Children see and touch the upper arm of this chess robot, so its cast channel and belt need a smooth cover from above; 20,000 a year. Measured from the shoulder axis at the channel's floor, the channel is 30 mm wide with 3.2 mm holes in the middle of its floor at 70, 135 and 190 mm, the room over each hole is free to a radius of 3.6 mm between the leads and the belt's two strands, the belt's top edge runs 18 mm up, and at the elbow, 255 mm out, a 25 mm pulley rises through the cover into a turning cap whose underside is 22 mm up and whose skirt clears a radius of 28.6 mm. At the shoulder the cover enters a notch, 39.8 mm wide at the top and 39.1 mm at the foot, in a drum of 46 mm radius, and a separate plate closes it from below, 7.5 mm under the floor along the arm and 15.5 mm under it at the elbow.

I make it a thin ABS trough, open downward, with 2 mm walls and 1° of draft on the arm. It is 38.1 mm wide at its lower edge, which leaves about 2 mm beside the channel and 0.5 mm a side at the foot of the drum's notch, where it is tightest. The roof's inner face lies 1.5 mm over the belt. Toward the elbow the sides flare into a 54 mm barrel that fits under the turning cap with 0.5 mm above it.

Three bosses hang from the roof and stand on the channel's floor. Screws come up into them from below, so none shows from above, and the cover is held at the casting and not at its thin edge. But where they meet the 2 mm roof their walls are 2.1 mm thick, and a smooth face bears only about 1.2 mm, so on a plain roof each boss would leave a sink mark on top. Each boss's core therefore runs 0.6 mm into the roof, and a groove 0.6 mm deep and 2 mm wide goes round its foot. That leaves 1.4 mm of roof there, and the largest ball that fits into the joint shrinks from 2.55 mm to 2.2 mm, the same as for a 1.2 mm wall on a plain roof.

A 27 mm hole lets the pulley through with 1 mm all round; the cap hides it. The shoulder end starts 10 mm inside the drum, and the mould is fed there, so the gate's mark is hidden too.

CAD program (FreeCAD, mm):

```python
"""Arm cover: x runs from the shoulder axis along the arm, and the channel's floor is at z = 104.5."""

import math
import FreeCAD as App
import Part
from FreeCAD import Vector

THIN = 2.0
DRAFT = 1.0
LARGE_BOSS = 5.8
LARGE_PILOT = 2.3
UPPER_ARM = 255
ARM_W, ARM_LOW, ARM_TOP, ARM_START, ARM_EDGE = 38.4, 97, 126, 36, 7
BARREL_D, BARREL_LOW, BARREL_SLOPE = 54, 89, (200, 226)
BEAM_FLOOR = 104.5
ARM_SCREWS = [(70, 0), (135, 0), (190, 0)]
ROOF_RECESS = (10.2, 0.6)  # diameter and depth, round and inside each boss's foot, against sink marks


def polar(r, angle, at=(0, 0)):
    return at[0] + r * math.cos(math.radians(angle)), at[1] + r * math.sin(math.radians(angle))


def round_top(solid, z, radius):
    """The solid with the edges of its top face, at z, rounded."""
    return solid.makeFillet(radius, [e for e in solid.Edges if e.BoundBox.ZMin > z - 0.01])


def post(z, at, d, height, draft):
    """A round post up from z; it narrows by the draft, or widens if that is negative."""
    far = d / 2 - height * math.tan(math.radians(draft))
    return Part.makeCone(d / 2, far, height, Vector(at[0], at[1], z))


def boss(z, at, d, pilot, height):
    """A screw boss from its tip at z to the wall that carries it, cored all the way."""
    return post(z, at, d, height, -0.5).cut(post(z, at, pilot, height, 0.5))


def through(*profile, width=600):
    """An outline in x and z, extruded both ways along y."""
    points = [Vector(x, -width / 2, z) for x, z in profile]
    return Part.Face(Part.makePolygon(points + points[:1])).extrude(Vector(0, width, 0))


def arm_wire(inset, z):
    """Straight sides that flare into the barrel."""
    y, r, flare = ARM_W / 2 - inset, BARREL_D / 2 - 3 - inset, 12
    meet = polar(r, 90 + flare, (UPPER_ARM, 0))
    knee = meet[0] - (meet[1] - y) / math.tan(math.radians(flare))
    bend = 60 + inset
    centre = (knee - bend * math.tan(math.radians(flare / 2)), y + bend)
    side = [(0, y)] + [polar(bend, angle - 90, centre) for angle in (0, flare / 2, flare)] + [meet]
    a = [Vector(px, -py, z) for px, py in side]
    b = [Vector(px, py, z) for px, py in side]
    curves = [
        Part.LineSegment(a[0], a[1]),
        Part.Arc(a[1], a[2], a[3]),
        Part.LineSegment(a[3], a[4]),
        Part.Arc(a[4], Vector(UPPER_ARM + r, 0, z), b[4]),
        Part.LineSegment(b[4], b[3]),
        Part.Arc(b[3], b[2], b[1]),
        Part.LineSegment(b[1], b[0]),
        Part.Arc(b[0], Vector(-y, 0, z), a[0]),
    ]
    return Part.Wire([c.toShape() for c in curves])


def arm_body(inset=0.0):
    height = ARM_TOP - BARREL_LOW - inset
    top = BARREL_LOW + height
    narrowing = height * math.tan(math.radians(DRAFT))
    arm = Part.makeLoft([arm_wire(inset, BARREL_LOW), arm_wire(inset + narrowing, top)], True, True)
    arm = round_top(arm, top, ARM_EDGE - inset)
    barrel = round_top(post(BARREL_LOW, (UPPER_ARM, 0), BARREL_D - 2 * inset, height, 0.6), top, 0.8)
    return arm.fuse(barrel).removeSplitter()


def under_arm():
    """All below the arm's underside, which drops to the elbow's barrel."""
    x0, x1 = BARREL_SLOPE
    solid = through((-40, 40), (340, 40), (340, BARREL_LOW), (x1, BARREL_LOW), (x0, ARM_LOW), (-40, ARM_LOW))
    bends = [e for e in solid.Edges if min(abs(e.CenterOfMass.x - x) for x in BARREL_SLOPE) < 0.01]
    return solid.makeFillet(30, bends)


def arm_mouth():
    return through((-50, 40), (ARM_START - 1, 40), (ARM_START + 0.5, ARM_TOP + 5), (-50, ARM_TOP + 5))


cover = arm_body()
for tool in (arm_body(THIN), under_arm(), arm_mouth()):
    cover = cover.cut(tool)
# Cut before the bosses are added, so that their walls and cores run on into it
for at in ARM_SCREWS:
    cover = cover.cut(post(ARM_TOP - THIN, at, *ROOF_RECESS, DRAFT))
for at in ARM_SCREWS:
    cover = cover.fuse(boss(BEAM_FLOOR, at, LARGE_BOSS, LARGE_PILOT, ARM_TOP - BEAM_FLOOR - 1))
cover = cover.cut(Part.makeCylinder(27 / 2, THIN, Vector(UPPER_ARM, 0, ARM_TOP - THIN)))

result = cover.removeSplitter()
Part.show(result)
```
